At the front of a humanoid robot's waist is a bare sloping metal panel. The customer wants it to look like part of a figure, so it gets a coloured shield. The shield carries no load beyond the brush of twigs and hands.

- Panel: flat, at least 222 mm wide where the shield sits. Measured up the slope from its lower lip, it is flat to 180 mm, then bends away with an outer radius of 15 mm.
- Fixing points: M4 threads 5 mm deep, 58 mm up at 66 mm each side of the middle, and 160 mm up at 84 mm each side.
- Edges that people can touch must be rounded.
- It comes off from the front with a hand tool.
- Rain, sun and dust; 20 a year.

With no load to speak of, shape and number decide: a sculpted shell, 20 a year, is a job for powder-printed PA12 with paint on top.

The shield is a hollow shell with 3 mm walls, cut flat where it meets the panel. It is 202 mm wide at the top and narrows toward the lip, with 5 mm radii on the shell's own outer edges. The top edge reaches 183 mm up the slope, 3 mm past the flat, and stands 0.3 mm off the bend there. Four posts reach down to the panel at the threads. Each has a 3 mm floor under the screw head, so an M4 x 8 uses the full 5 mm of thread and tightening does not bend the shell.

The relief is there for looks. A raised middle stands 5 mm up with sloping sides, carries a sunk wedge and slot like an air intake, and has a 3 mm step near the top. Printing adds these without extra work. The middle is solid, so the wall there is 8 mm thick, and 11 mm at the step.

Hands brush the edges of the relief and of the screw wells, and plain cuts would leave them sharp. The raised middle, wedge and step have a radius of 1 mm. The mouths of the slot and the wells have 0.8 mm, because 1 mm at a lower well would reach the edge of its facet. The slot goes right through the wall, so rain gets in and would collect behind the lower edge: that edge has two drain notches against the panel, 8 mm wide and 3 mm high, 40 mm each side of the middle. The notches' outer edges are sanded round before painting.

The model, in FreeCAD:

```python
"""Waist cover. The red shield on the sloping panel: a raised middle with an intake and a step.

The origin is the middle of the panel's lower lip; y runs up the slope, and z out of the panel."""

import math
import FreeCAD as App
import Part
from FreeCAD import Vector

CLEAR = {3: 3.4, 4: 4.5, 5: 5.5, 6: 6.6, 8: 9.0, 10: 11.0}
WALL = 3  # printed shells
RELIEF = 3  # height of the step
EDGE, MOUTH = 1, 0.8  # radii on the relief, and round the slot and the screw wells
WAIST_COVER_SCREWS = [(side * x, s) for side in (1, -1) for x, s in ((66, 58), (84, 160))]
Z = Vector(0, 0, 1)


def closed(corners):
    """The face inside corners that are single points or arcs (start, middle, end), joined by lines."""
    edges = []
    for this, following in zip(corners, corners[1:] + corners[:1]):
        if len(this) > 1:
            edges.append(Part.Arc(*this).toShape())
        if (following[0] - this[-1]).Length > 1e-6:
            edges.append(Part.makeLine(this[-1], following[0]))
    return Part.Face(Part.Wire(edges))


def outline(*corners):
    """A polygon from corners (x, y) or (x, y, radius)."""
    points, parts = [Vector(c[0], c[1], 0) for c in corners], []
    for k, (corner, p) in enumerate(zip(corners, points)):
        if len(corner) < 3:
            parts.append([p])
            continue
        a, b = (points[k - 1] - p).normalize(), (points[(k + 1) % len(points)] - p).normalize()
        half = a.getAngle(b) / 2
        reach, depth = corner[2] / math.tan(half), corner[2] / math.sin(half) - corner[2]
        parts.append([p + a * reach, p + (a + b).normalize() * depth, p + b * reach])
    return closed(parts)


def mirrored(corners):
    """A symmetric outline from the corners of its +x half."""
    return [*corners, *((-c[0], *c[1:]) for c in reversed(corners) if c[0])]


def prism(face, start, end):
    return face.translated(Z * start).extrude(Z * (end - start))


def tapered(corners, base, low, high, taper):
    """The part from low to high of a polygon that stands on base and leans inwards by taper degrees.

    The corners run anticlockwise; the sides meet in a cone at a hollow corner."""
    points = [Vector(x, y, 0) for x, y in corners]
    bottom, top, faces = [], [], []
    for k, p in enumerate(points):
        # inward normals of the sides before and after the corner
        a = Z.cross((p - points[k - 1]).normalize())
        b = Z.cross((points[(k + 1) % len(points)] - p).normalize())
        hollow = a.cross(b).z < 0
        for ring, z in ((bottom, low), (top, high)):
            inset = (z - base) * math.tan(math.radians(taper))
            q = p + Z * z
            if hollow:
                ring.append([q + a * inset, q + (a + b).normalize() * inset, q + b * inset])
            else:
                ring.append([q + (a + b) * (inset / (1 + a.dot(b)))])
        if hollow:
            side = Part.makeLine(bottom[k][0], top[k][0])
            faces.append(side.revolve(p, Vector(0, 0, -1), math.degrees(a.getAngle(b))))
    for k in range(len(points)):
        n = (k + 1) % len(points)
        faces.append(Part.Face(Part.makePolygon(
            [bottom[k][-1], bottom[n][0], top[n][0], top[k][-1], bottom[k][-1]])))
    return Part.makeSolid(Part.makeShell(faces + [closed(bottom), closed(top)]))


def paired(*corners):
    return tuple((side * x, y, z) for x, y, z in corners for side in (1, -1))


def armour(corners, facets, radius):
    """A faceted body that stands a radius beyond its corners, with every edge rounded."""
    points = [Vector(*c) for c in corners]
    faces = [Part.Face(Part.makePolygon([points[i] for i in (*facet, facet[0])])) for facet in facets]
    body = Part.makeSolid(Part.makeShell(faces))
    return Part.makeSolid(body.makeOffsetShape(radius, 1e-4, inter=True, join=0))


def shell(outside, room, seats, post=8):
    """A printed shell, with a post down to each seat and a well in it for an M4 screw."""
    places = [Vector(x, y, 0) for x, y in seats]
    posts = [Part.makeCylinder(post, 170, p - Z * 10) for p in places]
    wells = [Part.makeCylinder(5, 160 - WALL, p + Z * WALL) for p in places]
    holes = [Part.makeCylinder(CLEAR[4] / 2, 20 + WALL, p - Z * 20 + Z * WALL) for p in places]
    return outside.cut(room.cut(posts)).cut(wells).cut(holes)


corners = paired((54, 33, -4), (95, 52, -4), (96, 178, -4), (54, 33, 1), (95, 52, 1), (96, 178, 1), (50, 52, 12), (50, 176, 12))
# corner numbers; the even ones are on the +x side, each followed by its twin
across = [(0, 2, 4, 5, 3, 1), (12, 14, 15, 13), (0, 1, 7, 6), (4, 5, 11, 10), (6, 7, 13, 12), (10, 11, 15, 14)]
flank = [(0, 2, 8, 6), (2, 4, 10, 8), (6, 8, 12), (8, 10, 12), (10, 14, 12)]
facets = across + flank + [tuple(i + 1 for i in facet) for facet in flank]

# rounded before it joins the shell, in which its foot is buried
middle = tapered(mirrored([(52, 52), (45, 92), (48, 178)]), 16, 16.4, 22, 30)
middle = middle.cut(prism(outline(*mirrored([(36, 50), (22, 88, 4)])), 16, 23))
sloping = [e for e in middle.Edges if 53 < e.CenterOfMass.y < 54 or 176 < e.CenterOfMass.y < 177]  # corners, front and rear
upper = [e for e in middle.Edges if e.CenterOfMass.z > 22 - 0.01]
middle = middle.makeFillet(EDGE, sloping + upper)
step = prism(outline(*mirrored([(18, 136, 6), (34, 146, 4), (36, 172, 4)])), 22, 22 + RELIEF)
step = step.makeFillet(EDGE, [e for e in step.Edges if e.CenterOfMass.z > 22 + RELIEF - 0.01])
middle = middle.fuse(step).removeSplitter()

cover = shell(armour(corners, facets, 5), armour(corners, facets, 5 - WALL), WAIST_COVER_SCREWS)
cover = cover.cut(Part.makeBox(300, 300, 50, Vector(-150, -50, -50)))
cover = cover.cut(prism(outline(*mirrored([(22, 78, 2), (19, 86, 2)])), 10, 18)).removeSplitter()
mouths = []
for face in cover.Faces:
    if not isinstance(face.Surface, Part.Plane):
        continue
    if face.normalAt(0, 0).z > 0.01 and face.CenterOfMass.z > WALL + 1:  # not the wells' floors
        outer = face.OuterWire
        mouths += [e for wire in face.Wires if not wire.isSame(outer) for e in wire.Edges]
cover = cover.makeFillet(MOUTH, mouths)
cover = cover.fuse(middle).removeSplitter()
# drains against the panel, 3 high; their outer edges are sanded round before painting
cover = cover.cut([Part.makeBox(8, 10, 4, Vector(x - 4, 25, -1)) for x in (-40, 40)])

result = cover.removeSplitter()
Part.show(result)
```
